Carrier tape enters from the right and slides with its front flange on this strip. x runs right from the machine's middle, y toward the tape from the rail's face. The tape's edge lies at y −0.7, with 0.2 mm of play each way, and its flange needs 2.4 mm of support. For wide pockets the strip must draw back by hand, parallel, until flush with the rail's face. It lies on the rail, 1 mm under tape level, below a fixed guide strip. Nine screws, which clamp the guide strip and this strip onto the rail, and three fixed dowels pass through: M4 at x −176, 46, 268, 490 and 3 mm dowels at −390, 100, 550, all at y −14; M3 at −405, −325, −265, −205, 560, y −7.9. A bay ends at x −425.7 and the rail at 600. The rail is 25 mm wide, and a table covers it left of 512. At x −237 the tape is pressed down over 48 mm and must miss the strip. Parts are static-sensitive. 150 a year.

The height under the tape fixes the thickness at 1 mm. I use 304 sheet, laser-cut and left bare: it wears well under sliding tape and conducts charge away.

The strip stands 1.7 mm out of the rail, which with the 0.7 mm already there gives the 2.4 mm of support. To draw it back, all nine screws and three dowels pass through slots at 45 degrees. Tight screws clamp the strip, so all nine are slackened by a turn before it is pulled, and tightened again after. Pulled 1.7 mm to the right, the strip also moves 1.7 mm back. Slots of one length and slant along its whole 1,025 mm keep it parallel. The finger tab is at x 520 to 540, just beyond the table, and reaches 8 mm past the rail.

At x −237 the edge is cut back to y −1.4 over 48 mm, 0.7 mm clear of the tape's edge when the tape runs in mid-track. The tape can move 0.2 mm toward the rail and the strip 0.2 mm out in its slots, which leaves 0.3 mm at worst. With the edge at y −0.9 they would then overlap by 0.2 mm. Slopes 12 mm long on both sides lead the pockets past the cut-out, and a 1.7 mm chamfer does so at the entry end.

CAD program (CadQuery, mm):

```python
"""Ledge strip. It carries the tape's front flange. For wider pockets it is pulled along by its tab, and the slanted slots draw it back, parallel, as far as the rail's face."""

import math
import cadquery as cq

CLEARANCE = {3: 3.4, 4: 4.5, 5: 5.5, 6: 6.6, 8: 9, 12: 13}
TAPE_W = 24
RAIL_X = (-574, 600)
TRACK_PLAY = 0.2  # each side of the tape
FRONT_FACE = -23.3
FRONT_LEDGE = TAPE_W + TRACK_PLAY + FRONT_FACE
RAIL_SCREW_Y = 14
TAPE_LAP = 0.8
FRONT_TABLE_SCREWS = [-176 + 222 * k for k in range(4)]
STRIP_X = -265
STRIP_W = 16
STRIP_T = 1
STRIP_SCREWS = (-60, 0, 60)
LEDGE_X, LEDGE_W, LEDGE_OUT = (-425, RAIL_X[1]), 20, 1.7  # the ledge strip stands out of the front rail, and lies 2.4 under the tape's flange
LEDGE_TAB = ((520, 540), 33)
LEDGE_SCREWS = [(x, TRACK_PLAY + TAPE_LAP - FRONT_LEDGE - STRIP_W / 2) for x in (-405, 560)]  # the guide strip's own two, near its ends
TRACK_DOWELS, TRACK_DOWEL = [(x, -RAIL_SCREW_Y) for x in (-390, 100, 550)], (3, 12)  # they keep the guide strip in line
LIP_LEAD_L = 12
PUNCH_X = -237
DIP_L = 48
DIP_BACK = 0.5  # at the punch the edge lies so far behind the track's wall: 0.2 for the strip's play in its slots, and 0.3 clear


def about(size, middle=0):
    return (middle - size / 2, middle + size / 2)


def bar(a, b, width, height):
    """A round-ended bar, from centre a to centre b."""
    return (
        cq.Workplane("XY")
        .center((a[0] + b[0]) / 2, (a[1] + b[1]) / 2)
        .slot2D(math.dist(a, b) + width, width, math.degrees(math.atan2(b[1] - a[1], b[0] - a[0])))
        .extrude(height)
    )


def strip_screws():
    """Place and thread of each screw that passes the ledge strip and the guide strip."""
    return [*[((x, -RAIL_SCREW_Y), 4) for x in FRONT_TABLE_SCREWS], *[((STRIP_X + x, LEDGE_SCREWS[0][1]), 3) for x in STRIP_SCREWS], *[(place, 3) for place in LEDGE_SCREWS]]


(left, right), (tab, reach) = about(DIP_L, PUNCH_X), LEDGE_TAB
strip = (
    cq.Workplane("XY")
    .polyline([
        (LEDGE_X[0], -LEDGE_W),
        (LEDGE_X[1], -LEDGE_W),
        (LEDGE_X[1], 0),  # leads the pockets in
        (LEDGE_X[1] - LEDGE_OUT, LEDGE_OUT),
        (right + LIP_LEAD_L, LEDGE_OUT),  # the tape gives at the punch
        (right, -FRONT_LEDGE - DIP_BACK),
        (left, -FRONT_LEDGE - DIP_BACK),
        (left - LIP_LEAD_L, LEDGE_OUT),
        (LEDGE_X[0], LEDGE_OUT),
    ])
    .close()
    .extrude(STRIP_T)
)
strip = strip.union(
    cq.Workplane("XY")
    .center(sum(tab) / 2, -reach / 2)
    .rect(tab[1] - tab[0], reach)
    .extrude(STRIP_T)
    .edges("|Z")
    .fillet(3)
)
for (x, y), m in strip_screws() + [(place, TRACK_DOWEL[0]) for place in TRACK_DOWELS]:
    strip = strip.cut(bar((x, y), (x - LEDGE_OUT, y + LEDGE_OUT), CLEARANCE[m], STRIP_T))

result = strip
```
